Job: turn a small camera pod through 90° while its servo turns through 60°.

Datum is the pod's tilt axis, at the middle of its width. The gear sits on the left trunnion, 3 mm in diameter, which has a flat 1.0 mm ahead of the axis from a shoulder at 12.85 mm to its end at 15.1 mm. The driving sector is of PA6, module 0.7, cut as for 30 teeth and 1.6 mm thick, with its inner face also at 12.85 mm. Its centre is 17.6 mm away, behind the axis and 16° below the horizontal. With the camera level, one of its teeth points straight at the trunnion.

The servo's stall gives 13 mN m at the trunnion. The gear goes on last, from outside, with the sector already in place. There is no lubrication. We need 100,000 a year.

Sixty degrees into ninety is 1.5 to 1, so a 30-tooth mate calls for 20 teeth. At module 0.7 the pitch circles add up to 17.5 mm between centres; the extra 0.1 mm and slightly thinned teeth keep the mesh from binding.

Acetal runs dry on PA6 with little friction, and injection moulding forms teeth and bore in one shot. At stall a tooth carries 13/7 = 1.9 N. Over a face of 1.6 mm that is about 5 MPa at its root, so the gear needs no more width.

The bore is 2.92 mm on a 3 mm trunnion, a light press fit, and its flat carries the torque and sets the angle. A tooth gap faces the sector's tooth when the camera is level. The 5.4 mm hub runs to the trunnion's end for a longer grip. Chamfers on the inner ends of the teeth and at the bore let the gear slide into mesh from outside.

The part in build123d (millimetres):

```python
"""Pod gear. Pressed on the left trunnion's flat as far as its shoulder, and shut in by the fuselage's side wall.
The origin is on the tilt axis at the gear's inner face, 12.85 mm left of the brief's datum; x runs to the rear, y up and z outward"""

import math
from build123d import *

TRUNNION_D = 3
TRUNNION_END = 15.1
FLAT = 1.0
GEAR_MODULE = 0.7
POD_TEETH = 20
BACKLASH = 0.1
MESH_ANGLE = -16
GEAR_X = 12.85
GEAR_T = 1.6
GEAR_HUB_D = 5.4
CUT = Mode.SUBTRACT


def polar(r, angle, centre=(0, 0)):
    return centre[0] + r * math.cos(math.radians(angle)), centre[1] + r * math.sin(math.radians(angle))


def post(x, y, z0, z1, d, taper=0.0):
    """A round post of diameter d at z0, which narrows by taper on its way to z1."""
    plane, high = Plane((x, y, z0), x_dir=(1, 0, 0), z_dir=(0, 0, z1 - z0)), abs(z1 - z0)
    return Solid.make_cone(d / 2, d / 2 - high * math.tan(math.radians(taper)), high, plane) if taper else Solid.make_cylinder(d / 2, high, plane)


def turned(points, middle=0.0, span=360.0):
    """The outline (r, z), revolved about z through span degrees round the direction middle."""
    with BuildPart() as body:
        with BuildSketch(Plane.XZ.rotated((0, 0, middle - span / 2 if span < 360 else 0))):
            Polygon(*points, align=None)
        revolve(axis=Axis.Z, revolution_arc=span)
    return body.part


def root_r(teeth):
    return GEAR_MODULE * (teeth / 2 - 1.25)


def tooth(teeth):
    """An involute tooth of 20 degrees along +X, thinned by half the backlash."""
    pitch_r = GEAR_MODULE * teeth / 2
    base, tip, foot = pitch_r * math.cos(math.radians(20)), pitch_r + GEAR_MODULE, root_r(teeth) - 0.3
    involute = lambda r: math.tan(math.acos(base / r)) - math.acos(base / r)
    half = lambda r: math.degrees((math.pi * GEAR_MODULE - BACKLASH) / (4 * pitch_r) + involute(pitch_r) - involute(r))
    with BuildSketch() as section:
        with BuildLine():
            for s in (1, -1):
                Spline(*(polar(r, s * half(r)) for r in (base + (tip - base) * (k / 4) ** 1.5 for k in range(5))))
            Line(polar(tip, half(tip)), polar(tip, -half(tip)))
            Polyline(polar(base, half(base)), polar(foot, half(base) + 0.5), polar(foot, -half(base) - 0.5), polar(base, -half(base)))
        make_face()
    return section.sketch


flank, pitch, hub = tooth(POD_TEETH), 360 / POD_TEETH, TRUNNION_END - GEAR_X
bore, tip = TRUNNION_D / 2 - 0.04, GEAR_MODULE * (POD_TEETH / 2 + 1)
with BuildPart() as gear:
    with BuildSketch():
        Circle(root_r(POD_TEETH))
        with PolarLocations(0, POD_TEETH, MESH_ANGLE + pitch / 2):
            add(flank)
    extrude(amount=GEAR_T)
    add(turned([(tip - 0.9, -0.1), (tip + 0.1, -0.1), (tip + 0.1, 0.4)]), mode=CUT)  # the teeth's ends are chamfered to slide into mesh
    add(post(0, 0, 0.5, hub, GEAR_HUB_D))
    with BuildSketch():
        Circle(bore)
        with Locations((-FLAT - 1, 0)):
            Rectangle(2, 4, mode=CUT)
    extrude(amount=hub, mode=CUT)
    chamfer(gear.faces().sort_by(Axis.Z)[0].inner_wires()[0].edges().filter_by(GeomType.CIRCLE), 0.3)

result = gear.part
```
